A technician swings this handle frame out with one finger to unlatch an optical module, then pulls the module from its cage by it. Coordinates in mm: x rearward from the step behind the module's head, y from the centreline, z up from the module's lower face.

- Turns 80° on Ø1.3 pivots at x -15.3, z 8.3; the pivots' heads start at y ±9.05.
- Carries two drive pins with Ø1.0 tails at x -11.4, z 7.7.
- Latch cheeks inside it have outer faces at y ±8.35. Each has a bump, 0.3 high and Ø1.0 at its base, at x -13.1, z 2, which should hold the frame shut.
- A nylon grip, 3.2 x 1.7 in section at mid-length, will enclose the part that crosses below the nose, centred on z -1.65.
- The module's head begins at x -10 and mustn't be touched in the swing. Shut, the frame may reach z 10.1 at most.
- Load: 30 N at the grip, in the swing or straight out.
- 100,000 are needed yearly.

Two legs and a crossbar of one thickness suit a progressive die: 0.5 mm half-hard 304 strip, both legs folded up. The legs lie between y 8.45 and 8.95, which leaves 0.1 mm to the cheeks and to the pivots' heads.

The upper rear corner has a 2.5 mm radius. Left square it would swing on a 5.4 mm radius, and the head is only 5.3 mm from the pivot. A 1.2 mm slit splits off a short finger, 1.5 mm wide, that clicks over the cheek's bump.

The crossbar is 2.1 mm wide at mid-length. A 30 N load in the swing, spread over a 10 mm fingertip, gives 93 Nmm and about 250 MPa. Pulled straight out when open, it bends across its 0.5 mm thickness: 1,060 MPa if bare. The nylon takes some 40% by stiffness, which leaves about 640 MPa, close to yield. That case needs a pull test, also hot.

CAD program (OpenSCAD, mm):

```openscad
// Bail.

$fn = 96;

WIDTH = 18.35;
SIDE = WIDTH / 2;
HEAD_TOP = 10.1;
SHEET_R = 0.3;
PLAY = 0.1;
EPS = 0.01;

BAIL_T = 0.5;
BAIL_R = 0.5;
BAIL_Y = 8.7;
BAR_Z = -1.65;

BAIL_X = -16.7;
BAIL_END = -10.2;
BAIL_TOP = HEAD_TOP;
BAIL_FRONT_R = 1;
BAIL_REAR_R = 2.5;

LEG_X = -16.2;
LEG_END = -13.9;
SLIT_W = 1.2;
SLIT_Z = 3.3;

FINGER_END = -11.2;
FINGER_LOW = 1.3;
WAIST_Z = 4.5;
HIP_Z = 6.3;

// crossbar inside the grip
BAR_X = -15.5;
BAR_END = -13.4;
BAR_NECK_Y = 4;
BAR_FLARE_Y = 6.5;

LEG_LOW = BAR_Z + BAIL_T / 2 + BAIL_R;
LEG = [
    [LEG_X, LEG_LOW],
    [BAIL_X, BAIL_TOP, BAIL_FRONT_R],
    [BAIL_END, BAIL_TOP, BAIL_REAR_R],
    [BAIL_END, HIP_Z, BAIL_FRONT_R],
    [FINGER_END, WAIST_Z, BAIL_FRONT_R],
    [FINGER_END, FINGER_LOW, SHEET_R],
    [LEG_END + SLIT_W, FINGER_LOW, SHEET_R],
    [LEG_END + SLIT_W, SLIT_Z, SHEET_R],
    [LEG_END, SLIT_Z, SHEET_R],
    [LEG_END, LEG_LOW]
];
// The flared end reaches EPS into the bend
BAR = [
    [BAR_X, BAR_NECK_Y],
    [LEG_X, BAR_FLARE_Y],
    [LEG_X, BAR_FLARE_Y + EPS],
    [LEG_END, BAR_FLARE_Y + EPS],
    [LEG_END, BAR_FLARE_Y],
    [BAR_END, BAR_NECK_Y]
];

PIVOT = [-15.3, 8.3];
DRIVE = [-11.4, 7.7];
STUD_D = 1.3;
RIVET_D = 1;
EYE_D = STUD_D + PLAY;

inner = BAIL_Y - BAIL_T / 2;
outer = BAIL_Y + BAIL_T / 2;
low = BAR_Z - BAIL_T / 2;
high = BAR_Z + BAIL_T / 2;

function xy(c) = [c[0], c[1]];
function unit(v) = v / norm(v);

// Points of the arc of radius r that rounds corner p between a and b
function arc(a, p, b, r) =
    let (
        u = unit(a - p),
        v = unit(b - p),
        half = acos(u * v) / 2,
        centre = p + unit(u + v) * r / sin(half),
        start = p + u * r / tan(half) - centre,
        from = atan2(start[1], start[0]),
        sweep = sign(cross(-u, v)) * (180 - 2 * half),
        steps = ceil($fn * abs(sweep) / 360)
    )
    [for (i = [0 : steps])
        centre + r * [cos(from + sweep * i / steps), sin(from + sweep * i / steps)]];

// A polygon of corners [u, v] or [u, v, radius].
module shape(corners) {
    n = len(corners);
    polygon([
        for (i = [0 : n - 1])
            let (c = corners[i])
            each len(c) == 3
                ? arc(xy(corners[(i + n - 1) % n]), xy(c), xy(corners[(i + 1) % n]), c[2])
                : [c]
    ]);
}

// Half of the crossbar, waisted like the grip
module bar() {
    translate([0, 0, low])
        linear_extrude(BAIL_T)
            polygon(concat([[BAR_X, -EPS]], BAR, [[BAR_END, -EPS]]));
}

module bend() {
    fold = [
        [BAR_FLARE_Y, low],
        [outer, low, BAIL_R + BAIL_T],
        [outer, LEG_LOW + PLAY],
        [inner, LEG_LOW + PLAY],
        [inner, high, BAIL_R],
        [BAR_FLARE_Y, high]
    ];
    translate([LEG_X, 0, 0])
        rotate([90, 0, 90])
            linear_extrude(LEG_END - LEG_X)
                shape(fold);
}

// One leg with its finger
module leg() {
    translate([0, outer, 0])
        rotate([90, 0, 0])
            linear_extrude(BAIL_T)
                shape(LEG);
}

module hole(at, d) {
    translate([at[0], SIDE, at[1]])
        rotate([90, 0, 0])
            cylinder(d = d, h = SIDE);
}

module half_bail() {
    difference() {
        union() {
            bar();
            bend();
            leg();
        }
        hole(PIVOT, EYE_D);
        hole(DRIVE, RIVET_D);
    }
}

union() {
    half_bail();
    mirror([0, 1, 0]) half_bail();
}
```
